Between the housing and the cover of a washroom flush actuator runs a 1 mm seam that must keep out cleaning spray. Design what seals it.

Datum: the housing's flat rim, z = 0. The outline is 73.4 x 95 mm with crowned sides and 10 mm corners, and the wall is 1.8 mm thick. The cover's edge stands at z 1. A groove in the cover goes on up to z 3, between a skirt that ends 0.7 mm in from the outline and lips about 1.9 mm in; it narrows to 1.1 mm at its top. The lips stand only along the middle of each side, about 19 mm long at front and back and 51 mm at left and right. Elsewhere, corners included, the groove is open inward.

Two M4 screws pull the cover down onto fixed standoffs, so the gap doesn't change. The seam is in plain sight and should read as an even black line. The cover comes off for repairs. We need 40,000 a year.

The gap is fixed at 3 mm, so the rubber's free height sets the squeeze. A bead 3.6 mm high is pressed by 0.6 mm, or 17%. At 0.9 mm wide it swells to about 1.1 mm (0.9 x 3.6 / 3), which the groove just holds. Where there are no lips, only the bead's own stiffness keeps it from leaning inward. With both ends held flat, a strip this slender buckles at roughly 21% (π²/3 x (0.9 / 3.6)²), so 17% is close, and the first mouldings must show that it stays upright there.

A flat lip fills the visible seam. It is 0.8 mm high in the 1 mm gap, so it isn't clamped, and only the bead is squeezed. It stops 0.2 mm inside the outline, so it doesn't stand proud of the metal.

EPDM stands up to water and cleaners, and is black. Compression moulding makes lip and bead as one closed ring, with the parting on the lip's flat face. There is no joint to leak, and the ring lies loose, so it can be replaced.

CAD program (CadQuery, mm):

```python
"""Cover gasket. A lip that fills the seam, and a bead that stands on the housing's rim, z = 0, and is squeezed in the cover's groove."""

import cadquery as cq

WALL = 1.8
SEAM = 1
HALF_W, FRONT_Y, CORNER_R = 36.7, -38, 10
BACK_Y = 57
FRONT_CROWN, SIDE_CROWN, BACK_CROWN = 220, 350, 500
REBATE_H = 2
GASKET_LIP = 0.8
GASKET_SQUEEZE = 0.6
BEAD_W = 0.9


def level(z):
    return cq.Workplane("XY", origin=(0, 0, z))


def plan(inset=0):
    """The outline at the seam: four crowned sides with round corners."""
    outline = cq.Sketch().push([(0, FRONT_Y + FRONT_CROWN)]).circle(FRONT_CROWN - inset)
    for (x, y), crown in ((0, BACK_Y - BACK_CROWN), BACK_CROWN), ((HALF_W - SIDE_CROWN, 0), SIDE_CROWN), ((SIDE_CROWN - HALF_W, 0), SIDE_CROWN):
        # turned so that the circle's start point stays off the outline
        centre = cq.Location((x, y, 0), (0, 0, 1), -45)
        outline = outline.reset().push([centre]).circle(crown - inset, mode="i")
    return outline.reset().vertices().fillet(CORNER_R - inset).reset()


bead = -GASKET_SQUEEZE / 2, SEAM + REBATE_H + GASKET_SQUEEZE / 2
lip_body = level(0).placeSketch(plan(0.2)).extrude(GASKET_LIP)
bead_body = level(bead[0]).placeSketch(plan(WALL - BEAD_W)).extrude(bead[1] - bead[0])
opening = level(bead[0] - 1).placeSketch(plan(WALL)).extrude(bead[1] - bead[0] + 2)

result = lip_body.union(bead_body).cut(opening)
```
